This part closes a small gas check valve, guides its poppet and backs its spring. All heights run from the valve's foot.

- The valve's body has a 12.2 mm bore above 9, with its mouth at 12. The finished valve is 13 high and sits in a rubber bore of 14.6.
- The poppet's stem, 2.0 across, slides 1.5 along the axis. Its shoulder, 3.2 across, strikes this part at 9 as the end of the lift.
- The spring, 5.2 outside, presses on it at 9 with under 0.1 N.
- Purge gas, 2.5 l/min, must pass with hardly any loss, as the valve opens at only 3 mbar.
- It must stay in by itself while the valve is handled, before the rubber closes over it.
- Traces of HF and chlorine; washing at 60 °C.
- 120,000 a year.

Forces are tiny, so the choice falls on polypropylene for its resistance to acids, injection moulded with the hollow and holes on the core.

A plug 12.3 mm across presses into the 12.2 mm bore and holds by itself. Its brim, 14.6 across and 1 mm thick, lands on the body's mouth; this sets the plate's underside at 9, and with it the lift and the spring's length. The rubber later shuts the brim in.

The plate is 1.5 mm thick, which guides the stem in a 2.2 mm hole. Six holes of 2.2 mm on a 4 mm radius give 23 mm², so 2.5 l/min passes at about 1.8 m/s. Their inner edges lie at radius 2.9, which leaves the spring, at 2.6, a whole ring to stand on. Above the plate the part is hollow, for an even wall and a free way out for the gas.

The part in CadQuery (millimetres):

```python
"""Valve cap. Guides the poppet's stem. Its brim is shut in between the body and the grommet."""

import cadquery as cq

PRESS = 0.1   # interference of a pressed fit
VALVE_D = 15
VALVE_H = 13
VALVE_BORE = 12.2
VALVE_T = 1.5
CAP_Z = 9
STEM_D = 2
CAP_BRIM = 1

r, hole, brim, top = (VALVE_BORE + PRESS) / 2, STEM_D / 2 + 0.1, VALVE_D / 2 - 0.2, VALVE_H - CAP_BRIM
part = (
    cq.Workplane("XZ")
    .polyline([
        (hole, CAP_Z), (r - 0.03, CAP_Z), (r, top), (brim, top),
        (brim, VALVE_H), (r - 0.85, VALVE_H), (r - 0.9, CAP_Z + VALVE_T), (hole, CAP_Z + VALVE_T),
    ])
    .close()
    .revolve(360, (0, 0, 0), (0, 1, 0))
)
holes = (
    cq.Workplane("XY", origin=(0, 0, CAP_Z))
    .polarArray(4, 0, 360, 6)
    .circle(1.1)
    .extrude(VALVE_T)
)

result = part.cut(holes)
```
